Design the right steering knuckle of a phone-guided model car, 300 a year. It turns on the kingpin and carries the free-running front wheel. Measure from where kingpin and wheel axis cross: x rearward, y outboard, z up.

The kingpin is a fixed brass spacer, 5 mm across, along z. Fork faces lie at z -9.5 and 10.5. The wheel's stub runs in two 684 bearings (4 x 9 x 4) at y 8.5 to 12.5 and 14.5 to 18.5; its retaining screw ends at y 6.3. The wheel's hub starts at y 19.5, and its rim leaves 44 mm of bore outboard of y 9.

Both steering links share one M3 screw at x 20, y -4.5. The upper link's bush stands on z -3, the lower one's hangs from z -8.4.

Loads: 16 N upward at y 22, and up to 87 N from the upper link with the wheel jammed at full lock. Indoors, dusty floors.

Two bores cross here and an arm sticks out of them, which suits sintered PA12: it needs no supports inside. Powder surfaces are too rough for bearings, so the seats are bored and the kingpin's hole is drilled afterwards.

The kingpin boss is 12 mm across and 19.5 tall, leaving 0.25 mm to each fork face. Its 5.1 mm bore runs on the brass spacer. A 15 mm barrel holds the bearings in 8.92 mm seats, a light press, with a 2 mm shoulder between them. The barrel is open at the back at 9.5 mm, so the inner bearing goes in from there before the kingpin is fitted. The kingpin then crosses the same bore, clear of the stub's screw.

The arm is 8 mm wide and 5.4 thick. With about 80 N across it, 14.5 mm from the boss, it sees 80 x 14.5 / 58 = 20 MPa, under half of what the nylon bears. Its 3.4 mm screw hole leaves a little play for setting the toe.

The model, in FreeCAD:

```python
"""Right knuckle. Origin where the kingpin crosses the stub axle."""

import FreeCAD as App
import Part
from FreeCAD import Vector

M3_HOLE = 3.4
LEAD_IN = 0.4
PRESS = 0.08  # interference of press fits in plastic
WHEELBASE, TRACK = 156, 114
TYRE_D = 65
HUB_END = -2.5
AXLE_Z = TYRE_D / 2
HUB_Y = TRACK / 2 + HUB_END
PLATE_T, DECK = 3, 49
BELLY = DECK - PLATE_T
SERVO_UP = 10
EAR_T = 2.5
SERVO_COLLAR_H = 1.6
SPLINE_H = 3.8
SERVO_Z = DECK + EAR_T
SPLINE_TOP = SERVO_UP + SERVO_COLLAR_H + SPLINE_H
HORN_WEB = 2.6
HORN_Z = SERVO_Z - SPLINE_TOP - HORN_WEB
KINGPIN_Y = 35
BEAM_ARM_T = 3
FORK_GAP = 20
KINGPIN_BORE = 5.1  # drilled after printing
KNUCKLE_BOSS_D, KNUCKLE_BARREL_D, KNUCKLE_BACK, KNUCKLE_PLAY = 12, 15, 6.5, 0.25
FRONT_BEARING = (4, 5.6, 9, 4)  # 684: bore, inner ring, outside, width
BEARING_GAP, STUB_COLLAR = 2, 1
ARM_X, ARM_W = 20, 8
BUSH_L = 3.3
BUSH_FLANGE_T = 0.7
BUSH_H = BUSH_L + BUSH_FLANGE_T
ARM_TOP, ARM_T = HORN_Z - BUSH_H, 5.4
ARM_BOTTOM = ARM_TOP - ARM_T
ARM_IN = ARM_X * KINGPIN_Y / WHEELBASE  # Ackermann: each arm aims at the middle of the rear axle
FORK_TOP = BELLY - BEAM_ARM_T
FORK_BOTTOM = FORK_TOP - FORK_GAP
KNUCKLE_REACH = HUB_Y - STUB_COLLAR - KINGPIN_Y
BEARING_SPAN = 2 * FRONT_BEARING[3] + BEARING_GAP

seat, width = (FRONT_BEARING[2] - PRESS) / 2, FRONT_BEARING[3]
back, inner = -KNUCKLE_BACK, KNUCKLE_REACH - BEARING_SPAN
bottom = FORK_BOTTOM + KNUCKLE_PLAY - AXLE_Z
top = FORK_TOP - KNUCKLE_PLAY - AXLE_Z

boss = Part.makeCylinder(KNUCKLE_BOSS_D / 2, top - bottom, Vector(0, 0, bottom))
boss = boss.makeChamfer(0.8, [e for e in boss.Edges if isinstance(e.Curve, Part.Circle)])

barrel = Part.makeCylinder(KNUCKLE_BARREL_D / 2, KNUCKLE_REACH - back, Vector(0, back, 0), Vector(0, 1, 0))

arm_z = ARM_BOTTOM - AXLE_Z
start = Vector(2, -2 * ARM_IN / ARM_X, arm_z)
end = Vector(ARM_X, -ARM_IN, arm_z)
along = (end - start).normalize() * (ARM_W / 2)
side = Vector(-along.y, along.x, 0)
slot = Part.Wire([
    Part.LineSegment(start - side, end - side).toShape(),
    Part.Arc(end - side, end + along, end + side).toShape(),
    Part.LineSegment(end + side, start + side).toShape(),
    Part.Arc(start + side, start - along, start - side).toShape(),
])
arm = Part.Face(slot).extrude(Vector(0, 0, ARM_T))

knuckle = boss.multiFuse([barrel, arm]).removeSplitter()

# way in for the inner bearing, two seats and the shoulder between them
profile = [(0, back), (seat + 0.3, back), (seat + 0.3, inner - 0.6), (seat, inner), (seat, inner + width), (seat - 0.8, inner + width),
           (seat - 0.8, KNUCKLE_REACH - width), (seat, KNUCKLE_REACH - width), (seat, KNUCKLE_REACH - LEAD_IN),
           (seat + LEAD_IN, KNUCKLE_REACH), (0, KNUCKLE_REACH), (0, back)]
bore = Part.Face(Part.makePolygon([Vector(x, y, 0) for x, y in profile]))
knuckle = knuckle.cut(bore.revolve(Vector(0, 0, 0), Vector(0, 1, 0), 360))

knuckle = knuckle.cut(Part.makeCylinder(KINGPIN_BORE / 2, top - bottom + 2, Vector(0, 0, bottom - 1)))
knuckle = knuckle.cut(Part.makeCone(KINGPIN_BORE / 2, KINGPIN_BORE / 2 + LEAD_IN, LEAD_IN, Vector(0, 0, top - LEAD_IN)))

# its play sets the toe
knuckle = knuckle.cut(Part.makeCylinder(M3_HOLE / 2, ARM_T + 2, Vector(ARM_X, -ARM_IN, arm_z - 1)))

result = knuckle.removeSplitter()
Part.show(result)
```
